A child of seven folds this van body by hand, without glue or tools, and presses it over a finished chassis. It is posted flat, within 250×180. Datum in mm: centreline x 0, ground z 0, chassis nose y 0.5.

Chassis: x ±18.5, y 0.5 to 86, deck z 24. Domed studs: nose, 4.6 on 4.3 necks, x ±11.5, z 19.2; tail, 4.4 on a 4.1 neck, z 15.2. Side pegs at z 12.4: 3.6 round at y 4.4, 12×3.6 oval at y 42.8. A grille 10 wide fills the middle of the nose. A slot in the deck, 35 wide, y 26.1–28.3, open down to z 22.3, can take a windscreen's foot. Hub sleeves 4 across pass at y 11 and 74.5, z 12.25. A front bumper 36.8 wide juts out under the nose, its top at z 12.8. Rear bumper bars stand 14.6 apart, their tops at z 12.55.

Roof below z 60. Our folder turns no flap on two creases. Indoor use, 20,000 a year.

Posting flat and building without glue lead to a single blank of 0.5 mm kraft card, about 124 x 143, cut and creased on a steel-rule die. Sides, windscreen and back fold down from the roof, which stands at z 53.

Each upright corner locks with a tab tucked into a 17 mm slit in the side's flange. Barbs reach 0.6 past both ends of the slit. One knife cut crosses the flange at mid-slit, so each half turns on its own crease. The price is a softer corner.

Holes are 0.08 under the pegs and the domes' necks, so the card grips, and the domes' rims hold the flaps. The headlamp flaps stop at x 5.2, beside the grille. Notches 5 wide clear the turning sleeves, the windscreen ends in a foot 33 wide for the deck's slot, and the back ends in a 14 mm tongue between the bumper bars.

CAD program (build123d, mm):

```python
"""Body."""

from math import cos, pi, radians, sin, tan
from build123d import *

CARD = 0.5
WHEEL_D = 24.5
AXLE_Z = WHEEL_D / 2
FRONT_Y, REAR_Y = 11, 74.5
FOLD_R = 0.5  # inside a crease
FOLD_OUT = FOLD_R + CARD
CREASE_W = pi / 2 * (FOLD_R + CARD / 2)  # a square fold, laid flat
HALF_W, ROOF_Z, BONNET_Z, SKIRT_Z = 19, 53, 24, 9
SCREEN_Y, SCREEN_LEAN, SCREEN_L = 33, 12.5, 28.6  # y at the roof; lengths run down the panel from the roof
FOOT_W, FOOT_L = 33, 31  # the windscreen's foot, which tucks into the deck's slot
BACK_Y, BACK_L, TONGUE_W, TONGUE_L = 87, 40, 14, 43.5
SCREEN_WINDOW_W, SCREEN_WINDOW_H, SCREEN_WINDOW_DOWN, WINDOW_R = 27.5, 12, 10.2, 2
SIDE_WINDOW_Y, SIDE_WINDOW_TOP, SIDE_WINDOW_SILL, PILLAR_W = 49.3, 48.9, 35.5, 5.8
PORTHOLE_D, PORTHOLE_X, PORTHOLE_DOWN = 7.5, 9.75, 11.5
LAMP_FLAP_X, LAMP_FLAP_Z = 5.2, 13
NOTCH_W = 5  # round each axle
FLANGE_TOP, FRONT_FLANGE_END, REAR_FLANGE_END = 1.1, 28.5, 35.7
FLANGE_W, TAB_W = 4, 4  # beyond their creases
FRONT_SLIT, REAR_SLIT, SLIT_L = 6, 11, 17  # where each slit starts, and its length
LIP_PROUD, LIP_RUN, TAB_RUN = 0.3, 0.7, 1.2
TAB_BARB = 0.6  # beyond each end of the slit; the lowest barbs clear the deck by 0.4
KNIFE = 0.04  # a single cut of the die's rule, which leaves no waste
TAB_X = HALF_W - CARD - 0.05 - FOLD_OUT  # where a tab's crease starts
PANEL_HALF = HALF_W - FOLD_OUT  # flat half width of roof, windscreen and back
STUD_GRIP, STUD_RING = 0.08, 0.15  # card holes are this much under their studs; a dome stands this much over its neck
LAMP_D = 4.6
LAMP_X = 11.5
LAMP_Z = 19.2
STUD_D = 3.6
STUD_Y = 4.4
OVAL_L = 12
OVAL_Y = 42.8
STUD_Z = 12.4
TAIL_STUD_D = 4.4
TAIL_STUD_Z = 15.2
FROM_TOP = (Align.CENTER, Align.CENTER, Align.MAX)


def end_axes(lean, way):
    """Down the windscreen (way -1) or the back (way 1), and out of it."""
    a = radians(lean)
    return Vector(0, way * sin(a), -cos(a)), Vector(0, way * cos(a), sin(a))


def on_side(y, lean, way, down, inward):
    """(y, z) of a place given down an end panel and inward from its outer face."""
    a = radians(lean)
    return y + way * (down * sin(a) - inward * cos(a)), ROOF_Z - down * cos(a) - inward * sin(a)


def setback(angle):
    """From a fold's sharp outer corner to the start of its crease."""
    return FOLD_OUT * tan(radians(angle / 2))


FRONT = (SCREEN_Y, SCREEN_LEAN, -1, FRONT_SLIT, FRONT_FLANGE_END)
REAR = (BACK_Y, 0, 1, REAR_SLIT, REAR_FLANGE_END)
FLANGE_IN = CARD + FOLD_OUT  # a flange's crease starts this far inside its end panel


def front_edge_y(z, inward):
    return SCREEN_Y - (ROOF_Z - z) * tan(radians(SCREEN_LEAN)) + inward / cos(radians(SCREEN_LEAN))


SIDE_TOP_Z = ROOF_Z - FOLD_OUT
SIDE_TOP_YS = (front_edge_y(SIDE_TOP_Z, FLANGE_IN), BACK_Y - FLANGE_IN)
ROOF_YS = (SCREEN_Y + setback(90 - SCREEN_LEAN), BACK_Y - setback(90))


def knife_slit(slit):
    """One cut in (out from the start of a flange's crease, down). What it frees stays flat as the side's lip, and leaves the tab its opening."""
    tip, end = FLANGE_IN + LIP_PROUD, slit + SLIT_L
    return [(0, slit), (CREASE_W, slit), (tip, slit + LIP_RUN), (tip, end - LIP_RUN), (CREASE_W, end), (0, end)]


def side_panel():
    """In (y, z)."""
    def lip(y, lean, way, slit, _):
        return [on_side(y, lean, way, down, FLANGE_IN - out) for out, down in knife_slit(slit)]

    with BuildSketch() as side:
        with BuildLine():
            Polyline((SIDE_TOP_YS[0], SIDE_TOP_Z), *lip(*FRONT), (front_edge_y(BONNET_Z, FLANGE_IN), BONNET_Z), (FOLD_OUT, BONNET_Z),
                     (FOLD_OUT, LAMP_FLAP_Z), (0.2, LAMP_FLAP_Z - 0.8), (0.2, SKIRT_Z), (BACK_Y - CARD, SKIRT_Z),
                     (BACK_Y - CARD, ROOF_Z - REAR_FLANGE_END - 1), (SIDE_TOP_YS[1], ROOF_Z - REAR_FLANGE_END),
                     *lip(*REAR)[::-1], (SIDE_TOP_YS[1], SIDE_TOP_Z), close=True)
        make_face()
        with BuildLine():
            FilletPolyline((SIDE_WINDOW_Y, SIDE_WINDOW_TOP), (front_edge_y(SIDE_WINDOW_TOP, PILLAR_W), SIDE_WINDOW_TOP),
                           (front_edge_y(SIDE_WINDOW_SILL, PILLAR_W), SIDE_WINDOW_SILL), (SIDE_WINDOW_Y, SIDE_WINDOW_SILL), radius=WINDOW_R, close=True)
        make_face(mode=Mode.SUBTRACT)
        with Locations((FRONT_Y, SKIRT_Z), (REAR_Y, SKIRT_Z)):
            SlotCenterToCenter(2 * (AXLE_Z - SKIRT_Z), NOTCH_W, rotation=90, mode=Mode.SUBTRACT)
        with Locations((STUD_Y, STUD_Z)):
            Circle((STUD_D - STUD_GRIP) / 2, mode=Mode.SUBTRACT)
        with Locations((OVAL_Y, STUD_Z)):
            Ellipse((OVAL_L - STUD_GRIP) / 2, (STUD_D - STUD_GRIP) / 2, mode=Mode.SUBTRACT)
    return side.sketch


def lamp_flap():
    """In (x, z)."""
    with BuildSketch() as flap:
        with Locations((LAMP_FLAP_X, LAMP_FLAP_Z)):
            Rectangle(PANEL_HALF - LAMP_FLAP_X, BONNET_Z - LAMP_FLAP_Z, align=(Align.MIN, Align.MIN))
        fillet(flap.vertices().group_by(Axis.X)[0], 0.5)
        with Locations((LAMP_X, LAMP_Z)):
            Circle((LAMP_D - STUD_GRIP) / 2 - STUD_RING, mode=Mode.SUBTRACT)
    return flap.sketch


def tab_span(slit):
    return slit + LIP_RUN, slit + SLIT_L - LIP_RUN


def end_outline(lean, slit, *foot):
    """Windscreen or back in (x, down), set in along its tabs' creases."""
    a, b = tab_span(slit)
    half = [(PANEL_HALF, setback(90 - lean)), (PANEL_HALF, a - TAB_RUN), (TAB_X, a), (TAB_X, b), (PANEL_HALF, b + TAB_RUN), *foot]
    return half + [(-x, down) for x, down in half[::-1]]


def screen_panel():
    with BuildSketch() as screen:
        Polygon(*end_outline(SCREEN_LEAN, FRONT_SLIT, (PANEL_HALF, SCREEN_L), (FOOT_W / 2, SCREEN_L), (FOOT_W / 2, FOOT_L)), align=None)
        fillet(screen.vertices().group_by(Axis.Y)[-1], 0.8)
        with Locations((0, SCREEN_WINDOW_DOWN)):
            RectangleRounded(SCREEN_WINDOW_W, SCREEN_WINDOW_H, WINDOW_R, mode=Mode.SUBTRACT)
    return screen.sketch


def back_panel():
    with BuildSketch() as back:
        Polygon(*end_outline(0, REAR_SLIT, (PANEL_HALF, BACK_L), (TONGUE_W / 2, BACK_L), (TONGUE_W / 2, TONGUE_L)), align=None)
        fillet(back.vertices().group_by(Axis.Y)[-1], 0.5)
        with Locations((-PORTHOLE_X, PORTHOLE_DOWN), (PORTHOLE_X, PORTHOLE_DOWN)):
            Circle(PORTHOLE_D / 2, mode=Mode.SUBTRACT)
        with Locations((0, ROOF_Z - TAIL_STUD_Z)):
            Circle((TAIL_STUD_D - STUD_GRIP) / 2 - STUD_RING, mode=Mode.SUBTRACT)
    return back.sketch


def flange_halves(slit, end):
    """A side's flange above and below the middle of its slit, in (out from the start of its crease, down), each from one end of its crease to the other."""
    # The folder turns no flap on two creases, so one more knife cut crosses the flange; its halves butt, and hook round the tab
    cut, middle, rim = knife_slit(slit), slit + SLIT_L / 2, CREASE_W + FLANGE_W
    return [[*path, (path[-1][0], middle), (rim, middle), (rim, edge + way * FLANGE_W), (CREASE_W, edge), (0, edge)]
            for path, edge, way in ((cut[:3], FLANGE_TOP, 1), (cut[:2:-1], end, -1))]


def flange_panel(slit, end):
    """In (out from its crease, down)."""
    with BuildSketch() as flange:
        for half, way in zip(flange_halves(slit, end), (-1, 1)):
            Polygon(*[(out - CREASE_W, down) for out, down in half[1:-1]][::way], align=None)
        with Locations((0, slit + SLIT_L / 2)):
            Rectangle(3 * FLANGE_W, KNIFE, mode=Mode.SUBTRACT)
    return flange.sketch


def tab_panel(slit):
    # A tuck tab in (out from its crease, down); its barbs lock behind the ends of the slit
    a, b = tab_span(slit)
    neck, barb = FOLD_R + 0.1, LIP_RUN + TAB_BARB
    with BuildSketch() as tab:
        Polygon((0, a), (neck, a), (neck, a - barb), (TAB_W, a + 1), (TAB_W, b - 1), (neck, b + barb), (neck, b), (0, b), align=None)
        fillet(tab.vertices().group_by(Axis.X)[-1], 2)
    return tab.sketch


def crease(start, end, onward, outward, angle=90):
    """The rounded fold along an edge of a panel's outer face."""
    start, end, onward, outward = (Vector(v) for v in (start, end, onward, outward))
    with BuildPart(mode=Mode.PRIVATE) as fold:
        with BuildSketch(Plane(start - outward * FOLD_OUT, outward, outward.cross(onward))):
            with BuildLine():
                outer, inner = CenterArc((0, 0), FOLD_OUT, 0, angle), CenterArc((0, 0), FOLD_R, 0, angle)
                Line(outer @ 0, inner @ 0)
                Line(outer @ 1, inner @ 1)
            make_face()
        extrude(amount=(end - start).length, dir=end - start)
    return fold.part


across, along, up = Vector(1, 0, 0), Vector(0, 1, 0), Vector(0, 0, 1)
with BuildPart() as body:
    # One side and its headlamp flap
    extrude(Plane.YZ.offset(HALF_W) * side_panel(), CARD, dir=-across)
    add(crease((HALF_W, FOLD_OUT, LAMP_FLAP_Z), (HALF_W, FOLD_OUT, BONNET_Z), -along, across))
    extrude(Plane.XZ * lamp_flap(), CARD, dir=along)
    add(crease((PANEL_HALF, SIDE_TOP_YS[0], ROOF_Z), (PANEL_HALF, SIDE_TOP_YS[1], ROOF_Z), across, up))
    # Its slit flanges, and the tabs that are tucked through them
    for y, lean, way, slit, end in (FRONT, REAR):
        down, out = end_axes(lean, way)
        top = Vector(0, y, ROOF_Z)
        root = top + across * HALF_W - out * FLANGE_IN
        for a, b in ((FLANGE_TOP, slit), (slit + SLIT_L, end)):
            add(crease(root + down * a, root + down * b, out, across))
        extrude(Plane(top + across * PANEL_HALF - out * CARD, -across, down.cross(across)) * flange_panel(slit, end), CARD, dir=-out)
        root = top + across * TAB_X
        a, b = tab_span(slit)
        add(crease(root + down * a, root + down * b, across, out))
        extrude(Plane(root + (across - out) * FOLD_OUT, -out, down.cross(out)) * tab_panel(slit), CARD, dir=-across)
    mirror(about=Plane.YZ)
    # Roof, windscreen and back
    with Locations((0, sum(ROOF_YS) / 2, ROOF_Z)):
        Box(2 * PANEL_HALF, ROOF_YS[1] - ROOF_YS[0], CARD, align=FROM_TOP)
    for (y, lean, way, *_), roof_y, panel in zip((FRONT, REAR), ROOF_YS, (screen_panel(), back_panel())):
        down, out = end_axes(lean, way)
        add(crease((-PANEL_HALF, roof_y, ROOF_Z), (PANEL_HALF, roof_y, ROOF_Z), along * way, up, 90 - lean))
        extrude(Plane((0, y, ROOF_Z), across, across.cross(down)) * panel, CARD, dir=-out)

result = body.part
```
